- Supports one point of a lift-out wire shelf in a refrigerated cabinet.
- The shelf's edge is a 10 mm round rod that lies along the wall, its axis 12 mm from the wall's face, and rests on top of the support.
- The wall has a 6.2 mm hole. It is stainless sheet, 2.8 mm thick with its backing at six places and 1.2 mm at two.
- The shelf and its 45 kg load weigh about 480 N and stand on four supports. If the shelf rocks, two carry everything: 240 N each.
- The shelf must not slide off sideways or rub on the wall.
- Cold, damp, food acids; wiped by hand.
- Eight to a cabinet: 12,000 a year.

At 12,000 a year a small round part belongs on the lathe, turned from 304 bar and parted off in one run.

The load of 240 N acts 12 mm from the wall, so the moment is 2,880 Nmm. The 6 mm spigot in the wall is the weakest section. If it took all of that alone it would see 2,880 / 21.2 = 136 MPa, below the yield of 304, and the collar that bears on the wall relieves it. The 10 mm body starts 9 mm from the load and sees 22 MPa.

The spigot is 3 mm long, so it just passes the 2.8 mm wall and can be welded. Two 16 mm collars, each 3 mm thick, leave a 16 mm seat for the 10 mm rod. The inner one keeps the shelf off the wall and the outer one keeps it from sliding off. Both stand 3 mm above the seat, so the shelf still lifts out easily.

The model, in CadQuery:

```python
"""Shelf stud."""

import cadquery as cq

STUD_D, STUD_L, COLLAR_D, STUD_COLLAR, SPIGOT_D, STUD_SPIGOT = 10, 22, 16, 3, 6, 3

result = (
    cq.Workplane("XY")
    .circle(COLLAR_D / 2)
    .extrude(STUD_COLLAR)
    .faces(">Z")
    .workplane()
    .circle(STUD_D / 2)
    .extrude(STUD_L - 2 * STUD_COLLAR)
    .faces(">Z")
    .workplane()
    .circle(COLLAR_D / 2)
    .extrude(STUD_COLLAR)
    .faces("<Z")
    .workplane()
    .circle(SPIGOT_D / 2)
    .extrude(STUD_SPIGOT)
)
```
